- What it does: catches spread that misses the bread, or that runs out when a new pack is primed. A red lamp shines into it to show where to hold the bread.
- Where it stands: on the flat top of the dispenser's foot, centred under the outlet. It must not slide about, yet lifts off by hand.
- Seat: a round recess in the foot, 44 mm across at its floor and 4 mm deep, with sides that widen by 0.2 mm per mm.
- Room: bread is held about 69 mm above the foot's top. The flat top ends 39 mm behind the centre; from there the surface lies 3.5 mm lower, and the column's curve begins at 60 mm.
- Capacity: at least five portions of 10 g.
- Care: washed daily in a dishwasher.
- Quantity: 300 a year, in a strong colour that shows the spot.

The dish is 83 mm across at its mouth, 58 mm at its floor and 22 mm deep. That holds about 80 ml, seven portions or so, and its rounded floor wipes clean. At 26 mm high the cup leaves 43 mm below the bread.

It stands on a skirt of 104 mm, wide enough not to tip. The skirt's rear 13 mm reaches over the step in the foot and ends 8 mm short of the column's curve. A ring underneath, 43.4 mm across at its end, drops 3.5 mm into the recess. It centres the cup and stays 0.5 mm off the recess's floor, so the skirt carries the weight.

PP stands up to the dishwasher and takes a strong colour right through. Injection moulding makes dish, skirt and ring in one piece. Dish and skirt are about 2 mm thick, so they cool evenly; the ring is thinner. Skirt, dish and ring all taper along one axis, so a plain two-part mould without slides is enough, which keeps the tool cheap for 300 a year.

The part in CadQuery (millimetres):

```python
"""Cup."""

import cadquery as cq

CUP_SKIRT_R, CUP_RIM_R, CUP_DISH_R, CUP_H, CUP_WALL = 52, 47.5, 41.5, 26, 2
SEAT_D, SEAT_DEPTH = 44, 4  # the cup's seat


def shape(*corners):
    """A flat polygon; a third number rounds its corner."""
    points = [c[:2] for c in corners]
    sketch = cq.Sketch().polygon(points + points[:1])
    for x, y, radius in (c for c in corners if len(c) > 2):
        sketch = sketch.vertices(cq.selectors.NearestToPointSelector((x, y, 0))).fillet(radius).reset()
    return sketch


CUP_TOP = [(0, 4), (29, 4, 16), (CUP_DISH_R, CUP_H, 3), (CUP_RIM_R, CUP_H, 3), (CUP_SKIRT_R, 1), (CUP_SKIRT_R, 0)]
CUP_UNDER = [(CUP_SKIRT_R - CUP_WALL, 0), (CUP_RIM_R - 1.7, CUP_H - CUP_WALL, 1), (CUP_DISH_R + 1.2, CUP_H - CUP_WALL, 1), (30.2, 4 - CUP_WALL, 18), (0, 4 - CUP_WALL)]

cup = cq.Workplane("XZ").placeSketch(shape(*CUP_TOP, *CUP_UNDER)).revolve(360, (0, 0, 0), (0, 1, 0))

# the ring that finds the seat
ring = (
    cq.Workplane("XZ")
    .polyline([(SEAT_D / 2 - 1.7, 3), (SEAT_D / 2 - 1.4, 0.5 - SEAT_DEPTH), (SEAT_D / 2 - 0.3, 0.5 - SEAT_DEPTH), (SEAT_D / 2, 3)])
    .close()
    .revolve(360, (0, 0, 0), (0, 1, 0))
)

result = cup.union(ring)
```
